Pupils handle this desktop robot by its outer wall, which must hide no warning: a charge lamp inside the rear has to show through. From the round centre on the desk, front −y, it encloses plates of 72 mm radius, a circuit card out to (62.5, 74) and another's sockets out to (−62, 67), z 53. It is held on M2.5 pillars that end at z 70, on a 68 mm radius at 6°, 58°, 122°, 174° and 270°, under a deck at z 72. In front it faces speaker ducts 20.4 x 14.9 at x ±28, z 20, and a 7.4 mm lens at z 25; behind, a slide switch at z 25.5, a 15 mm button at x 37.5 and a 10 mm jack at x −37.5, both z 19, and sockets from x −32 to 18, z 34 to 43. Build 100 a year within 170 x 170 mm.

The lamp must show, so I print the shell in tinted clear resin with a 1.6 mm wall.

A plain cylinder round the card's corner would need over 90 mm radius. I keep the cylinder at 75 mm, which leaves 1.4 mm round the plates, and add a squared tail 131 mm wide that reaches y 77 and z 60. Its edges are rounded at R5. The skirt starts 4 mm above the desk.

Five inward lugs, 2 mm thick, fill the space between pillar tops and deck, so the deck's screws clamp them. The rim ends at z 71, 1 mm below the deck, so it never takes the clamping force. A sloping corbel supports each lug.

At the rear, the switch has a 22 × 17 mm window that takes a fingertip, and the sockets share one of 56 × 16 mm above it; the two overlap by 4 mm in height and form one opening. Button and jack have round holes of 16 and 12 mm.

The model, in CadQuery:

```python
"""Shell. Round skirt with a squared tail; origin on the desk."""

import math
import cadquery as cq

SHELL_R, SHELL_WALL, SKIRT_Z, RIM_Z = 75, 1.6, 4, 71
TAIL_W, TAIL_Y, TAIL_Z, TAIL_EDGE = 131, 77, 60, 5
DECK_Z = 72
CLEAR_M25 = 2.7
POST_R, POST_ANGLES = 68, (6, 174, 58, 122, 270)  # standoffs under the deck
LUG_W = 6.4
LUG_T = 2
FITTING_X = 37.5
FITTING_Z = 19
JACK_D = 8
BUTTON_D = 12
SWITCH_Z = 25.5
SWITCH_WINDOW = (22, 17)
SERVICE_WINDOW = (-7.5, 38, 56, 16)
SPEAKER_X = 28
SPEAKER_Z = 20
DUCT = (23, 17.5)
DUCT_WALL = 1.3
LENS_D = 7.4
CAMERA_Z = 25
GAP = 0.2

room = (
    cq.Workplane("XY", origin=(0, 0, SKIRT_Z - 1))
    .box(TAIL_W - 2 * SHELL_WALL, TAIL_Y - SHELL_WALL, TAIL_Z - SHELL_WALL - SKIRT_Z + 1, centered=(True, False, False))
    .edges("not (<Y or <Z)")
    .fillet(TAIL_EDGE - SHELL_WALL)
    .union(cq.Workplane(cq.Plane((0, 0, 0), (0, 1, 0), (0, 0, 1))).circle(SHELL_R - SHELL_WALL).extrude(DECK_Z))
)
shell = (
    cq.Workplane("XY", origin=(0, 0, SKIRT_Z))
    .box(TAIL_W, TAIL_Y, TAIL_Z - SKIRT_Z, centered=(True, False, False))
    .edges("not (<Y or <Z)")
    .fillet(TAIL_EDGE)
    .union(cq.Workplane(cq.Plane((0, 0, SKIRT_Z), (0, 1, 0), (0, 0, 1))).circle(SHELL_R).extrude(RIM_Z - SKIRT_Z))
    .cut(room)
)

# lugs that the deck screws clamp on the standoffs
lug_end = math.sqrt((SHELL_R - 1) ** 2 - (LUG_W / 2) ** 2)
lug = (
    cq.Workplane("XY", origin=(0, 0, DECK_Z - LUG_T))
    .moveTo(lug_end, LUG_W / 2)
    .lineTo(POST_R, LUG_W / 2)
    .threePointArc((POST_R - LUG_W / 2, 0), (POST_R, -LUG_W / 2))
    .lineTo(lug_end, -LUG_W / 2)
    .threePointArc((SHELL_R - 1, 0), (lug_end, LUG_W / 2))
    .close()
    .moveTo(POST_R, 0)
    .circle((CLEAR_M25 + GAP) / 2)
    .extrude(LUG_T)
)
# a corbel under each
corbel = (
    cq.Workplane("XZ")
    .polyline([(POST_R + LUG_W / 2, DECK_Z - LUG_T), (SHELL_R - 1, DECK_Z - LUG_T - 6), (SHELL_R - 1, DECK_Z - LUG_T)])
    .close()
    .extrude(LUG_W / 2, both=True)
)
for angle in POST_ANGLES:
    shell = shell.union(lug.rotate((0, 0, 0), (0, 0, 1), angle))
    shell = shell.union(corbel.rotate((0, 0, 0), (0, 0, 1), angle))

# ports in front of the speakers and the lens, windows for the rear fittings and the computer's rear edge
ports = (
    cq.Workplane("XZ")
    .pushPoints([(SPEAKER_X, SPEAKER_Z), (-SPEAKER_X, SPEAKER_Z)])
    .slot2D(DUCT[0] - 2 * DUCT_WALL, DUCT[1] - 2 * DUCT_WALL)
    .extrude(SHELL_R + 1)
)
lens_port = cq.Workplane("XZ").center(0, CAMERA_Z).circle(LENS_D / 2 + 0.5).extrude(SHELL_R + 1)
shell = shell.cut(ports).cut(lens_port)

for x, z, width, height in ((0, SWITCH_Z, *SWITCH_WINDOW), SERVICE_WINDOW):
    window = cq.Workplane("XZ").center(x, z).rect(width, height).extrude(-TAIL_Y - 1).edges("|Y").fillet(4)
    shell = shell.cut(window)
for x, d in ((FITTING_X, BUTTON_D), (-FITTING_X, JACK_D)):
    shell = shell.cut(cq.Workplane("XZ").center(x, FITTING_Z).circle(d / 2 + 2).extrude(-TAIL_Y - 1))

result = shell
```
